Four of these buttons surround a small round one on a transmitter's face. Each trims the aircraft in one direction and must show which.

Take the pad's centre and the plane of the switch tips as datum. The switch tip is 3.5 mm across, 8.3 mm from the centre, and moves 0.25 mm at 1.6 N. The button's way through the case is a quarter of a ring, between radii of 4.7 and 11.95 mm, with 1.6 mm webs to the next ones. It starts 1.4 mm above the tips and narrows by 0.6 degrees a side toward the face. Its first 0.6 mm is a lead-in, 0.3 mm wider a side at the mouth. The face is 9.5 mm up, sunk by 0.7 mm round the pad. Below the way there is free room out to 15 mm radius.

The button goes in from inside, must not fall out, and must never hold its switch down by itself. 120,000 a year.

The key fills its way with 0.2 mm of play all round and has the same 0.6 degree draft, so it stays guided along its length. It stands 10.7 mm tall, 1.2 mm above the case face.

Solid ABS of that height would sink at the top, so the key is a moulded shell with 1 mm walls. A 1 mm rib across the hollow rests on the switch tip. The hollow's upright corners have 0.7 mm radii and its roof edge 0.5 mm.

A flange along the outer arc, 0.9 mm wide and 1 mm thick, keeps the key in the case. It sits 0.4 mm below the end of the way, so tolerances don't press the switch.

One arrow, sunk 0.3 mm into the top, points outward. The roof is 1.3 mm thick, which leaves 1 mm under the arrow.

CAD program (CadQuery, mm):

```python
"""Trim key. The pad's centre is at x = y = 0, the switch tips are at z = 4.5; +y points outward, +z out of the face."""

import math
import cadquery as cq

FINE_DRAFT = 0.6
PAD_KEY_R = 11.75
PAD_KEY_IN = 4.9
PAD_SPOKE = 2
PAD_SWITCH_R = 8.3
KEY_TOP = 15.2
KEY_WALL = 1
KEY_FLANGE = 0.9
KEY_CORNER, KEY_FILLET = 0.7, 0.5  # in an arrow key's hollow: upright, and under its roof
KEY_RIB = 1
ARROW_W, ARROW_H, ARROW_PITCH, ARROW_DEPTH = 3.6, 2.6, 1.8, 0.3
MAIN_TOP = -5
SWITCH_H = 9.5
KEY_FOOT = MAIN_TOP + SWITCH_H


def sector(grow=0.0, corner=None):
    """Outline of the upper key of a five-key pad."""
    apex = (PAD_SPOKE / 2 - grow) * math.sqrt(2)
    return (
        cq.Sketch()
        .circle(PAD_KEY_R + grow)
        .circle(PAD_KEY_IN - grow, mode="s")
        .polygon([(0, apex), (20, apex + 20), (-20, apex + 20), (0, apex)], mode="i")
        .vertices()
        .fillet(corner or max(0.5 + grow, 0.4))
        .reset()
    )


arrows = 1

roof = KEY_TOP - KEY_WALL - ARROW_DEPTH
pockets = (
    sector(-KEY_WALL, KEY_CORNER)
    .push([(0, PAD_KEY_R / 2)])
    .rect(KEY_RIB, PAD_KEY_R, mode="s")
    .reset()
    .vertices(cq.selectors.BoxSelector((-KEY_RIB, 0, -1), (KEY_RIB, PAD_KEY_R, 1)))
    .fillet(KEY_CORNER)
    .reset()
)
hollow = (
    cq.Workplane("XY", origin=(0, 0, KEY_FOOT))
    .placeSketch(pockets)
    .extrude(roof - KEY_FOOT, taper=FINE_DRAFT)
    .faces(">Z")
    .edges()
    .fillet(KEY_FILLET)
)

# the flange that keeps it in
flange_outline = (
    cq.Sketch()
    .circle(PAD_KEY_R + KEY_FLANGE)
    .circle(PAD_KEY_R - 0.5, mode="s")
    .push([(0, (PAD_KEY_R + 2) / 2)])
    .rect(10, PAD_KEY_R + 2, mode="i")
    .reset()
)
flange = cq.Workplane("XY", origin=(0, 0, KEY_FOOT)).placeSketch(flange_outline).extrude(KEY_WALL)

key = (
    cq.Workplane("XY", origin=(0, 0, KEY_FOOT))
    .placeSketch(sector())
    .extrude(KEY_TOP - KEY_FOOT, taper=FINE_DRAFT)
    .faces(">Z")
    .edges()
    .chamfer(0.3)
    .union(flange)
    .cut(hollow)
)
for k in range(arrows):
    arrow = (
        cq.Workplane("XY", origin=(0, PAD_SWITCH_R + (k - (arrows - 1) / 2) * ARROW_PITCH, KEY_TOP))
        .polyline([(-ARROW_W / 2, -ARROW_H / 2), (ARROW_W / 2, -ARROW_H / 2), (0, ARROW_H / 2)])
        .close()
        .extrude(-ARROW_DEPTH, taper=45)
    )
    key = key.cut(arrow)

result = key
```
